- Stops a pouch cell from rattling in the closed battery bay of a small flying toy.
- Datum: inner face of the bay's door, z = 0, under the middle of the cell.
- The cell's flat face, 20.5 x 32 mm, lies at z +1.0 with the door shut. Its other face rests on a rigid deck.
- Pouch cells vary in thickness and swell a little with age.
- The part stays on the door when the cell is taken out for charging.
- Load: 18 N from the 9 g cell in a 1 m fall.
- 200,000 a year.

The gap is nominally 1.0 mm but changes with every cell, so the part has to be a soft spring. Self-adhesive foam 1.5 mm thick is squeezed by a third when the door shuts. That presses the cell against the deck and leaves travel for a thicker or swollen one.

It covers 10 x 16 mm in the middle of the cell. Spread over 160 mm², the 18 N of a fall is 0.11 MPa, gentle enough for a pouch. A pad over the whole face would press harder on the door for no better hold.

The adhesive side keeps it on the door at every charge. The corners have a 1 mm radius, since square ones start to peel first. It is die cut from strip.

CAD program (CadQuery, mm):

```python
"""Cell pad."""

import cadquery as cq

CELL_PAD = (10, 16, 1.5)
CELL_PAD_R = 1

pad = cq.Workplane("XY").box(*CELL_PAD, centered=(True, True, False)).edges("|Z").fillet(CELL_PAD_R)

result = pad
```
